The horn carries a servo's torque, 0.49 N·m at stall, into a small robot's link. It sits on a standard 25-tooth spline, 5.9 mm over the tips and 5.4 at the roots, which rises 3.2 mm from a shoulder, the datum. A 2 × 6 mm thread-forming screw with a 4 mm head goes down into the shaft's centre. The link lies on a face 3.3 mm above the datum and has an 8 mm central opening; four 2 mm thread-forming screws on a 12 mm circle hold it, and one of them may bear 1 kg. The servo's top is 0.2 mm below the datum, but from 6.8 mm off the axis a pad stands 1.3 mm above it. Builders take horns off and refit them. Volume: 30,000 a year.

Four 1.6 mm holes, in which the link's screws form their threads, share 0.49 / 0.006 = 82 N, about 20 N each. A 15.8 flange leaves 1.1 mm outside the holes, or 0.8 at the index notch. At 1.4 thick its top is the link's face at 3.3, and its underside at 1.9 clears the servo's pad by 0.6.

The hub is 7.6 across, which fits the link's opening and leaves about 0.87 of wall over the spline. It runs on both sides of the flange, so the socket covers the full 3.2 of the spline, of which the lead-ins at both ends take about 0.7. Above that a 1.2 floor takes the screw's head and leaves 4.8 of the screw in the shaft.

PA6-GF30 is stiff enough for the spline teeth, and a mould forms them at no extra work. The socket is 0.03 tight, a push fit that removes play but still comes off by hand tools. A small notch in the rim marks the angle for refitting.

The part in CadQuery (millimetres):

```python
"""Horn."""

from math import cos, radians, sin
import cadquery as cq

BOTTOM_H = 5
MIDDLE_H = 12.4
TOP_H = 4.6
LOWER_SEAM = BOTTOM_H
UPPER_SEAM = LOWER_SEAM + MIDDLE_H
TOP_FACE = UPPER_SEAM + TOP_H
ROOT_R = 0.25
LEAD_IN = 0.2
HORN_SCREW_HOLE = 2.2
FLANGE_D, FLANGE_T, FLANGE_Z = 15.8, 1.4, TOP_FACE + 2.1
HUB_D, HUB_EDGE_R, HUB_Z, HUB_TOP = 7.6, 0.5, TOP_FACE + 0.2, TOP_FACE + 4.6
INDEX_D, FLANGE_EDGE_R = 0.6, 0.15
HORN_HOLE_D, HORN_HOLE_CIRCLE, HORN_HOLES = 1.6, 12, 4
SPLINE_TEETH, SPLINE_D, SPLINE_ROOT_D, SPLINE_GRIP = 25, 5.9, 5.4, 0.03  # Futaba 25T spline, on which the horn is a tight push fit
SPLINE_TOP = HUB_TOP - 1.2


def polar(radius, angle, centre=(0, 0)):
    return centre[0] + radius * cos(radians(angle)), centre[1] + radius * sin(radians(angle))


def spline_plan(grip=0):
    step = 360 / SPLINE_TEETH
    corners = [(SPLINE_ROOT_D, -0.39), (SPLINE_D, -0.14), (SPLINE_D, 0.14), (SPLINE_ROOT_D, 0.39)]
    points = [polar((d - grip) / 2, (k + share) * step) for k in range(SPLINE_TEETH) for d, share in corners]
    return cq.Workplane("XY").polyline(points).close()


def mouth(diameter, size=LEAD_IN):
    """The lead-in of a hole that opens upward at z = 0."""
    cone = cq.Solid.makeCone(diameter / 2 - size, diameter / 2 + size, 2 * size, pnt=cq.Vector(0, 0, -2 * size))
    return cq.Workplane(obj=cone)


flange_plane = cq.Workplane("XY", origin=(0, 0, FLANGE_Z - HUB_Z))
flange = flange_plane.circle(FLANGE_D / 2).extrude(FLANGE_T).edges("%CIRCLE").fillet(FLANGE_EDGE_R)

horn = (
    cq.Workplane("XY")
    .circle(HUB_D / 2)
    .extrude(HUB_TOP - HUB_Z)
    .faces(">Z")
    .edges()
    .fillet(HUB_EDGE_R)
    .union(flange)
)
horn = horn.edges(
    cq.selectors.BoxSelector(
        (-HUB_D / 2 - 0.1, -HUB_D / 2 - 0.1, FLANGE_Z - HUB_Z - 0.1),
        (HUB_D / 2 + 0.1, HUB_D / 2 + 0.1, FLANGE_Z - HUB_Z + 0.1),
        boundingbox=True,
    )
).fillet(ROOT_R)

index = (
    cq.Workplane("XY", origin=(0, 0, FLANGE_Z - HUB_Z))
    .center(FLANGE_D / 2, 0)
    .circle(INDEX_D / 2)
    .extrude(FLANGE_T)
)
horn_holes = (
    cq.Workplane("XY", origin=(0, 0, FLANGE_Z - HUB_Z))
    .polarArray(HORN_HOLE_CIRCLE / 2, 0, 360, HORN_HOLES)
    .circle(HORN_HOLE_D / 2)
    .extrude(FLANGE_T)
)

result = (
    horn.cut(index)
    .cut(horn_holes)
    .cut(spline_plan(SPLINE_GRIP).extrude(SPLINE_TOP - HUB_Z))  # Futaba 25T socket
    .cut(mouth(SPLINE_ROOT_D, 2 * LEAD_IN).rotate((0, 0, 0), (1, 0, 0), 180))
    .cut(cq.Workplane("XY").circle(HORN_SCREW_HOLE / 2).extrude(HUB_TOP - HUB_Z))
)
```
